Plastic covers, 4 mm thick, lie over the steel deck of a bulldozer and are held down by M10 screws into threads in the deck. Measured up from the deck's top, the underside of the cover is at 19 mm. Something must fill that height at each screw, or tightening would pull the cover down and crack it. Rain and wash water stand on the deck, and nothing nearby limits the width. Covers come off for service, so the piece is handled often. With eight screws a machine, 96 pieces are needed a year.

A plain sleeve, 19 mm long, is all that the joint needs, so long as the screw is tightened to no more than 5 N m. The screw then clamps the plastic against metal instead of pulling the cover down. The plastic still lies under the screw's head, on a ring of 17.5 mm outside and 11 mm inside, or 146 mm². At 5 N m the screw pulls with about 2.5 kN, which is 17 MPa on that ring; ASA yields at about 45 MPa. The 48 N m that is usual for M10 in steel would bring about 165 MPa and crush the cover.

The outside is 30 mm, against 17.5 mm for the head of an M10 button screw. The plastic is thus held over a wider ring below than above, and the sleeve stands by itself while the cover is laid on. The 11 mm bore gives the screw 1 mm of play.

I saw it from 30 mm bar of 6061-T6 aluminium and drill it through at 11 mm, since tube with so thick a wall is not a stock size. Steel would need paint on a wet deck, and paint would chip under the screw's pressure. Aluminium can stay bare, so sawing and drilling are the only real work on it.

The part in CadQuery (millimetres):

```python
"""Cover spacer."""

import cadquery as cq

PLATE = 25  # frame plates and lugs
CLEAR = {3: 3.4, 5: 5.5, 6: 6.6, 8: 9, 10: 11, 12: 13.5, 16: 17.5, 20: 22, 24: 26, 30: 33}  # ISO 273, medium
DECK_Z = 1600
DECK_T = PLATE
DECK_TOP = DECK_Z + DECK_T
COVER_T = 4
COVER_TOP = 1648

result = (
    cq.Workplane("XY")
    .circle(30 / 2)
    .circle(CLEAR[10] / 2)
    .extrude(COVER_TOP - COVER_T - DECK_TOP)
)
```
